Between runs with liquids, a steriliser's flexible temperature probe needs a place to park under the lid. This part hangs from the middle of a level steel guard, 1.5 mm thick, by one M4 × 10 screw from above. The probe has a straight metal sheath, 4 mm thick and 45 mm long, and is pushed in and drawn out level, by hand, with about 3 N.

The grip comes from a stock silicone O-ring, 16 mm inside and 2 mm thick. The rim of the basket below is 38 mm under the guard. The holder sees steam at 140 °C in every cycle and must not scratch the sheath. 300 a year.

PTFE stands the steam, slides easily and is softer than the sheath. A plain round peg, 20 mm thick and 28 mm long, is turned from rod and stays 10 mm above the basket.

The probe goes through a cross hole of 4.1 mm, 17 mm below the top. The O-ring sits in a groove round the peg, 16 mm at its floor and 2.2 mm wide, centred 14.5 mm down. There its lower edge dips 0.5 mm into the sheath's path on both sides of the peg, which makes the grip without a spring or clip.

The M4 thread is 10 mm deep, more than the 8.5 mm of screw that reaches it, since PTFE threads are weak. Its drilled hole ends about 2 mm above the probe's hole. The lower edge is chamfered by 1 mm, and the lower end has a shallow recess.

The model, in CadQuery:

```python
"""Probe holder."""

import cadquery as cq

TAP_DRILL = {4: 3.3, 8: 6.8}
HOLDER_TAP = (4, 10, 12)
HOLDER_D, HOLDER_L, HOLDER_RECESS, PROBE_DOWN, PROBE_HOLE = 20, 28, (7, 4), 17, 4.1
RING_GROOVE, RING_DOWN = (16, 2.2), PROBE_DOWN - 2.5  # an O-ring presses 0.5 on the probe's sheath


def blind(d, thread, depth):
    """The room of a blind tapped hole under z = 0."""
    core = TAP_DRILL[d] / 2
    return (
        cq.Workplane("XZ")
        .polyline([(0, 0), (0, -depth - 0.6 * core), (core, -depth), (core, -thread), (d / 2, -thread), (d / 2, 0)])
        .close()
        .revolve(360, (0, 0), (0, 1))
    )


groove = (
    cq.Workplane("XY", origin=(0, 0, -RING_DOWN - RING_GROOVE[1] / 2))
    .circle(HOLDER_D)
    .circle(RING_GROOVE[0] / 2)
    .extrude(RING_GROOVE[1])
)
probe_hole = (
    cq.Workplane("XZ", origin=(0, 0, -PROBE_DOWN))
    .circle(PROBE_HOLE / 2)
    .extrude(15, both=True)
)

result = (
    cq.Workplane("XY")
    .circle(HOLDER_D / 2)
    .extrude(-HOLDER_L)
    .faces("<Z")
    .chamfer(1)
    .faces("<Z")
    .workplane()
    .hole(*HOLDER_RECESS)
    .cut(blind(*HOLDER_TAP))
    .cut(groove)
    .cut(probe_hole)
)
```
